A nut must hold a PFA tube of 19.05 mm outside diameter on a valve's end against about 390 N at proof pressure. Seen from the valve's centre, the male thread is M32 × 2 from 26 to 45 mm. The tube is swollen to 25.4 mm over an insert that ends at 52 mm before tightening and moves 1 mm inward as the nut drives it home. The axis lies 27 mm above the mounting surface. It is tightened on site by hand and wrench, near acids at up to 120 °C. The yearly need is 20,000.

The hole in the nut's floor is 19.4 mm, so the tube slides through but its swollen part can't. The hole's inner edge does the gripping; the hole opens outward by 5° a side, so only that edge bites.

PFA stands the hot acid if a joint weeps. The nut is moulded on an unscrewing core, with 26 mm of M32 × 2 thread, enough to cover the whole male thread and the insert's end. The floor is 5 mm thick.

Outside, the barrel is 39.5 mm at the open end and tapers 2° a side, which releases it from the mould and leaves at least 2.8 mm of wall over the thread. Eight ribs stand 1 mm proud for fingers and a wrench. Over them the nut measures 41.5 mm, so about 6 mm stays free above the mounting surface.

The model, in FreeCAD:

```python
"""Union nut, from its open end at z = 0, which lies about 26 mm from the valve's centre once tightened; z points outward along the tube."""

import math
import FreeCAD as App
import Part
from FreeCAD import Vector

DRAFT = 0.5
TUBE_HOLE = 19.4
END_THREAD = 32
UNION_L = 31
UNION_D = 39.5
UNION_TAPER = 2
UNION_RIBS, UNION_RIB_R, UNION_RIB_H, UNION_RIB_L = 8, 2.2, 1, 30.5
UNION_FLOOR = 5


def lean(height, angle=DRAFT):
    return height * math.tan(math.radians(angle))


nut = Part.makeCone(UNION_D / 2, UNION_D / 2 - lean(UNION_L, UNION_TAPER), UNION_L)
nut = nut.makeFillet(1, [e for e in nut.Edges if e.CenterOfMass.z > UNION_L - 0.01])

ribs = []
rib_pos = UNION_D / 2 + UNION_RIB_H - UNION_RIB_R
for i in range(UNION_RIBS):
    a = 2 * math.pi * i / UNION_RIBS
    ribs.append(Part.makeCone(UNION_RIB_R, UNION_RIB_R - lean(UNION_RIB_L, UNION_TAPER), UNION_RIB_L,
                              Vector(rib_pos * math.cos(a), rib_pos * math.sin(a), 0)))
nut = nut.multiFuse(ribs).removeSplitter()

# thread M32 x 2, and the edge that grips the tube
floor, hole = UNION_L - UNION_FLOOR, TUBE_HOLE / 2
nut = nut.cut(Part.makeCylinder(END_THREAD / 2, floor))
nut = nut.cut(Part.makeCone(hole, hole + lean(UNION_FLOOR, 5), UNION_FLOOR, Vector(0, 0, floor)))

result = nut
Part.show(result)
```
